On the left of a drill press, a spiral spring round the feed shaft lifts the drill. This part covers the spring, holds its outer end and lets the preload be changed. Distances run outward from the head's flat face.
- Boss on the face: 38.8 mm across at its foot, 3 mm high, round the shaft.
- Nib above it: 3.8 mm wide, 2.5 mm high, from 16 to 28 mm off the axis. It must stop this part from turning.
- Spring: from 4 to 14 mm, out to 18.3 mm radius. Its end, 0.6 mm thick, leaves 2.7 to 3.3 mm beside the axis and turns back outside, at least 21.6 mm from the axis.
- Torque up to 0.54 N m.
- Shaft: M8 thread, ending at 32 mm. Two nuts, each 6.8 mm high, keep this part on; they turn with the shaft.
- Preload adjustable by quarter turns.
- 5,000 a year, in plain view.

A round cover with a closed end is a drawn cup. In 1 mm DC01 it needs a blank of about 67 mm for a diameter of 42, a ratio of 1.6, so one draw is enough.

The inside is 40 mm, which centres the cup on the boss with 0.6 mm of play all round. The outside stays 0.6 mm within the spring's hook. At 16 mm high the cup clears the spring by 1 mm and leaves room for both nuts on the thread.

The hook sits in a slot 1.55 mm wide that runs in from the rim, so the cup slides on over a spring already in place. At a radius of about 20 mm the spring pulls with 0.54 / 0.02 = 27 N, little for this sheet.

Four notches in the rim, 90 degrees apart, fit over the nib. They are 6 mm wide and 3.5 mm deep, so the nib never bottoms. To change the preload the user backs off the nuts by about 3 mm, leaving them on the thread, grips the cup firmly, lifts it off the nib and turns it to the next notch. Off the nib only the hand holds the wound spring: a cup let go spins, and the hook outside it can cut fingers. The nuts are then locked against each other about 0.2 mm clear of the cup, because they turn with the shaft and the cup does not. The shaft passes through a 10 mm hole, which leaves 1 mm round the thread. The usual 9 mm hole would leave 0.5 mm. That is 0.1 mm less than the cup's play on the boss, so the spring could pull the cup aside until the hole's edge rubbed on the turning thread. With 10 mm, 0.4 mm stays clear, and the nuts, 13 mm across flats, still cover the hole.

The part in build123d (millimetres):

```python
"""Spring cap. A drawn cup with a slot for the spring's hook. One of four notches in its rim takes the head's nib and sets the preload."""

from math import cos, radians, sin
from build123d import *

Z = Vector(0, 0, 1)
CUT = Mode.SUBTRACT
CAP_Y = -29
CAP_D = 42
CAP_H = 16
CAP_T = 1
CAP_R = 3
CAP_HOLE_D = 10  # clears the shaft's M8 thread even when the spring pulls the cup aside on its boss
CAP_NOTCH_W, CAP_NOTCH_H, CAP_NOTCHES = 6, 3.5, (45, 135)  # two pairs, at these angles from the hook
SPIRAL_W = 10
SPIRAL_T = 0.6
SPIRAL_BEND = 1.5
SPIRAL_Y = -33


def level(z):
    """Plan view at a height: (x, y), facing up."""
    return Plane.XY.offset(z)


def polar(radius, angle):
    return radius * cos(radians(angle)), radius * sin(radians(angle))


def outline(plane, *corners):
    """A polygon; a corner's third number rounds it."""
    with BuildSketch(plane) as sketch:
        with BuildLine():
            Polyline(*[c[:2] for c in corners], close=True)
        make_face()
        for u, v, radius in (c for c in corners if len(c) == 3 and c[2]):
            fillet(sketch.vertices().sort_by_distance((u, v, 0))[0], radius)
    return sketch.sketch


def panel(plane, u0, u1, v0, v1, radius=0):
    return outline(plane, (u0, v0, radius), (u1, v0, radius), (u1, v1, radius), (u0, v1, radius))


def slot(plane, a, b, width):
    with BuildSketch(plane) as sketch:
        SlotCenterPoint(((a[0] + b[0]) / 2, (a[1] + b[1]) / 2), b, width)
    return sketch.sketch


def disc(at, way, d):
    with BuildSketch(Plane(at, z_dir=way)) as sketch:
        Circle(d / 2)
    return sketch.sketch


def block(x0, x1, y0, y1, z0, z1, mode=Mode.ADD):
    extrude(panel(level(z0), x0, x1, y0, y1), z1 - z0, mode=mode)


def bore(at, way, d, depth):
    bores([at], way, d, depth)


def bores(places, way, d, depth):
    extrude([disc(at, way, d).face() for at in places], depth, mode=CUT)


def turned(*profile, at=(0, 0, 0), way=Z, mode=Mode.ADD):
    """Revolves (radius, height) corners about an axis."""
    frame = Plane(at, z_dir=way)
    revolve(outline(Plane(at, x_dir=frame.x_dir, z_dir=-frame.y_dir), *profile), Axis(at, way), mode=mode)


def cap_form(inset):
    """The solid that a face of the cap bounds."""
    with BuildPart() as form:
        turned((0, -inset), (CAP_D / 2 - inset, -inset), (CAP_D / 2 - inset, CAP_H - inset, CAP_R - inset), (0, CAP_H - inset))
    return form.part


HOOK_SLOT, HOOK_SLOT_H = (2 * SPIRAL_BEND - SPIRAL_T / 2, 2 * SPIRAL_BEND + 1.25), CAP_Y - SPIRAL_Y + SPIRAL_W + 0.2

with BuildPart() as cap:
    add(cap_form(0))
    add(cap_form(CAP_T), mode=CUT)
    bore((0, 0, 0), Z, CAP_HOLE_D, CAP_H)
    block(0, CAP_D, *HOOK_SLOT, 0, HOOK_SLOT_H, CUT)
    for angle in CAP_NOTCHES:
        extrude(slot(level(0), polar(-CAP_D, angle), polar(CAP_D, angle), CAP_NOTCH_W), CAP_NOTCH_H, mode=CUT)

result = cap.part
```
